The right side of a shop robot's battery box needs a panel that also carries the deck and the right wheel's spring; 200 a year. With x forward from the axle, heights from the floor and depth outward from the battery side, it stands on a 4.8 mm steel plate (top at 74.8, slots 30.4 × 4.4 at x = ±100), meets the rear panel at x = −150 to −153, and takes these screws:

- deck, underside 349.5: M6 at x = ±100, depth 18, pulling up with 410 N together
- front door, back at x = 150: M6 at heights 142 and 244, and a 5 mm dowel at 193, all at depth 18
- spring bracket: M5 at x = ±12, height 190; 182 N at depth 23
- relay: M4 at x = −121 and −19, height 280
- circuit board: M3, 70 × 110 about x = 72, height 240

A wheel arm swings 6 mm outside the panel below height 125. Motor leads cross at x = 0, within 7 mm each side, and can rise 3 mm above the plate. The batteries need air low down.

The panel has to hold screws on three faces, so one bent sheet does the work of a frame. I use 3.04 mm S235, laser cut and bent, which welds to the steel plate.

The top turns outward into a 32 mm flange under the deck, and the front edge into an ear of the same depth for the door. At the deck screws, 205 N at 15 mm over about 100 mm of flange gives 20 MPa. A foot flange would lie in the arm's way, so two tabs, 30 × 4 mm, drop into the plate's slots and place the wall lengthwise for welding. In depth the slots leave it 0.7 mm of play each way, too much for the M6 screws, so a jig on the deck and door holes sets that.

The sheet is too thin for good threads, so every screw gets a hole for a self-clinching nut or standoff: 8.7 mm for M6, 6.4 for M5, 5.4 for M4 and 4.2 for M3. The dowel hole is 5 mm, reamed to H7, because the dowel is pressed in and a laser-cut hole would not hold it reliably. Two windows, 104 × 46 mm, let air to the batteries, and an arch in the lower edge clears the leads.

The part in CadQuery (millimetres):

```python
"""Right wall: x forward from the axle, y up from the floor, z outward from the battery side."""

import cadquery as cq

CLINCH_HOLE = {3: 4.2, 4: 5.4, 5: 6.4, 6: 8.7}  # for self-clinching standoffs (M3) and nuts
SHEET = 3.04
PLATE = 4.76
SLAB = 9.53
WALL = 3
DECK_TOP = 359
PLATE_Z = 70
FLOOR, DECK_LOW = PLATE_Z + PLATE, DECK_TOP - SLAB
BOX_X = 150  # half the battery box, inside
FLANGE, BEND_R = 32, 3.2
TAB_L = 30
TAB_H = 4
SIDE_TAB = 100
SIDE_NUT, NUT_OUT = 100, 18  # M6 nuts in the flanges
DOOR_EAR = (130, 256)
DOOR_SCREW_Z = (142, 244)
DOOR_PIN = 5
DOOR_PIN_Z = 193
LEAD_ARCH = (28, 7)
BOARD_EDGE = 5
MOTOR_BOARD, MOTOR_BOARD_X, MOTOR_BOARD_Z = (80, 120), 72, 240
RELAY, RELAY_AT = (90, 80, 25), (-70, 280)
EAR = 12
ARM_TOP = 84
SPRING_X = 0
SPRING_FITTED = 70
SEAT_T = 3
BRACKET_Z = ARM_TOP + 2 * SEAT_T + SPRING_FITTED
BRACKET_SCREWS = (12, 30)


def square(u, v, at=(0, 0)):
    """The four corners of a hole pattern u by v."""
    return [(at[0] + i * u / 2, at[1] + j * v / 2) for i in (-1, 1) for j in (-1, 1)]


def board_holes(size, at=(0, 0)):
    return square(size[0] - 2 * BOARD_EDGE, size[1] - 2 * BOARD_EDGE, at)


def ear_holes(size, rows, at=(0, 0)):
    """The fixing holes of a bought box, in the flanges at its two ends."""
    return [(at[0] + i * (size[0] + EAR) / 2, at[1] + v) for i in (-1, 1) for v in rows]


def bent_strip(plane, low, high):
    """The section of a bent sheet, from low to the outside of its flange at high."""
    outer = BEND_R + SHEET
    return (
        plane.moveTo(low, 0)
        .lineTo(high - outer, 0)
        .tangentArcPoint((high, outer), relative=False)
        .lineTo(high, FLANGE)
        .lineTo(high - SHEET, FLANGE)
        .lineTo(high - SHEET, outer)
        .tangentArcPoint((high - outer, SHEET), relative=False)
        .lineTo(low, SHEET)
        .close()
    )


BRACKET_HOLES = [(SPRING_X + i * BRACKET_SCREWS[0], BRACKET_Z + BRACKET_SCREWS[1]) for i in (-1, 1)]
RELAY_HOLES = ear_holes(RELAY, (0,), RELAY_AT)
WALL_NUTS = {5: BRACKET_HOLES, 4: RELAY_HOLES, 3: board_holes(MOTOR_BOARD, (MOTOR_BOARD_X, MOTOR_BOARD_Z))}
WALL_WINDOWS = [(-62, 136, 104, 46), (62, 136, 104, 46)]  # for air: u, z, width, height
SIDE_END = BOX_X - SHEET - BEND_R  # where a side wall's ear begins to bend
start, end = -BOX_X - SHEET, SIDE_END

# the wall with its top flange, its ear and its tabs
wall = bent_strip(cq.Workplane("YZ", origin=(start, 0, 0)), FLOOR, DECK_LOW).extrude(end - start)
ear = bent_strip(cq.Workplane("XZ", origin=(0, DOOR_EAR[0], 0)), SIDE_END - 1, BOX_X).extrude(
    DOOR_EAR[0] - DOOR_EAR[1]
)
tabs = (
    cq.Workplane("XY")
    .pushPoints([(-SIDE_TAB, FLOOR - TAB_H / 2), (SIDE_TAB, FLOOR - TAB_H / 2)])
    .rect(TAB_L, TAB_H)
    .extrude(SHEET)
)
wall = wall.union(ear).union(tabs)

for u, z, w, h in WALL_WINDOWS:
    wall = wall.cut(cq.Workplane("XY").center(u, z).rect(w, h).extrude(SHEET).edges("|Z").fillet(2 * WALL))
for m, points in WALL_NUTS.items():
    wall = wall.cut(cq.Workplane("XY").pushPoints(points).circle(CLINCH_HOLE[m] / 2).extrude(SHEET))

# an arch over the motor's leads
wall = wall.cut(cq.Workplane("XY").center(0, FLOOR).slot2D(LEAD_ARCH[0], 2 * LEAD_ARCH[1]).extrude(SHEET))

# M6 nuts in the top flange and the ear, and the door's pin
deck_nuts = (
    cq.Workplane("XZ", origin=(0, DECK_LOW - SHEET, 0))
    .pushPoints([(-SIDE_NUT, NUT_OUT), (SIDE_NUT, NUT_OUT)])
    .circle(CLINCH_HOLE[6] / 2)
    .extrude(-SHEET)
)
behind_ear = cq.Workplane("YZ", origin=(BOX_X - SHEET, 0, 0))
door_nuts = (
    behind_ear.pushPoints([(z, NUT_OUT) for z in DOOR_SCREW_Z])
    .circle(CLINCH_HOLE[6] / 2)
    .extrude(SHEET, combine=False)
)
door_pin = behind_ear.pushPoints([(DOOR_PIN_Z, NUT_OUT)]).circle(DOOR_PIN / 2).extrude(SHEET, combine=False)

result = wall.cut(deck_nuts).cut(door_nuts).cut(door_pin)
```
